A payload cradle of plastic bars hangs under an aluminium hull. At each of its four corners an M5 screw, put in from below, has to stay tight for years although plastic creeps. This part goes round the screw.

Datum: the hull's face, with an M5 thread 11.5 mm deep.
- Against the hull lies a polyethylene bar, 18 mm high and 15 mm wide, with a 7.9 mm hole.
- Below it lies an acetal bar, 14 mm high and 15 mm wide, with an 8.2 mm hole. Its underside is 32 mm from the datum.
- The screw's head is 8.5 mm across.
- A knock at the payload can pull one corner down with 460 N.
- The part must stay in the bars when the cradle is off.
- Sea water. The hull's seats and threads are bare aluminium; a zinc anode bolted to the vehicle wastes away in their place. 80 a year.

If the screw clamped plastic alone, its tension would fade as the bars crept. So the screw clamps a steel sleeve against the hull, and the sleeve's flange carries the bars.

The sleeve is 31.8 mm long under its flange, 0.2 mm less than the two bars. Tightening squeezes them by that much, which stops rattle; then the steel seats and takes the rest. The tapered tip has the least section, 16 mm². At a screw tension of 2.5 kN it presses on the hull with about 150 MPa, so the screw shouldn't be tightened much further.

The flange is 15 mm across, as wide as the bars, and 3 mm thick. It bears on 124 mm² of acetal, so 460 N makes 3.7 MPa.

The outside is 8 mm: free in the acetal bar, and a light press in the polyethylene, which keeps it there when the cradle is off. A small taper at the tip starts it. The 5.3 mm bore passes the M5 screw.

It is turned from 316 bar, drilled and parted off, then tumbled and passivated against the sea. That guards the steel, not the hull: in sea water, steel on bare aluminium eats away the aluminium, and the screw would slacken. The zinc anode guards the seat, so it must be replaced before it is used up.

The model, in FreeCAD:

```python
"""Cradle spacer. A flanged sleeve, tip up. The acetal bar lies on its flange at z = 0, and the tip meets the hull's face at z = 31.8.
BELLY and HOOP place the hull's face and the acetal bar in the whole vehicle; only their distance counts here."""

import FreeCAD as App
import Part
from FreeCAD import Vector

BELLY = -60
HOOP_T = 15
HOOP_BAR = 14
HOOP = [(112, -78), (166, -138), (166, -232)]
HOOP_TOP = HOOP[0][1]
SPACER_D, SPACER_BORE, SPACER_FLANGE_T, SPACER_NIP = 8, 5.3, 3, 0.2  # a flange as wide as the bars squeezes them by the nip, then the sleeve bears on the hull


def turned(points):
    """The solid of a profile of radius, z."""
    corners = [Vector(r, 0, z) for r, z in points]
    profile = Part.Face(Part.makePolygon(corners + corners[:1]))
    return profile.revolve(Vector(0, 0, 0), Vector(0, 0, 1), 360)


SPACER_L = BELLY - HOOP_TOP + HOOP_BAR - SPACER_NIP
SPACER = [(SPACER_D / 2 - 0.5, SPACER_L), (SPACER_D / 2, SPACER_L - 1), (SPACER_D / 2, 0), (HOOP_T / 2, 0), (HOOP_T / 2, -SPACER_FLANGE_T)]

result = turned([(SPACER_BORE / 2, SPACER_L), *SPACER, (SPACER_BORE / 2, -SPACER_FLANGE_T)])
Part.show(result)
```
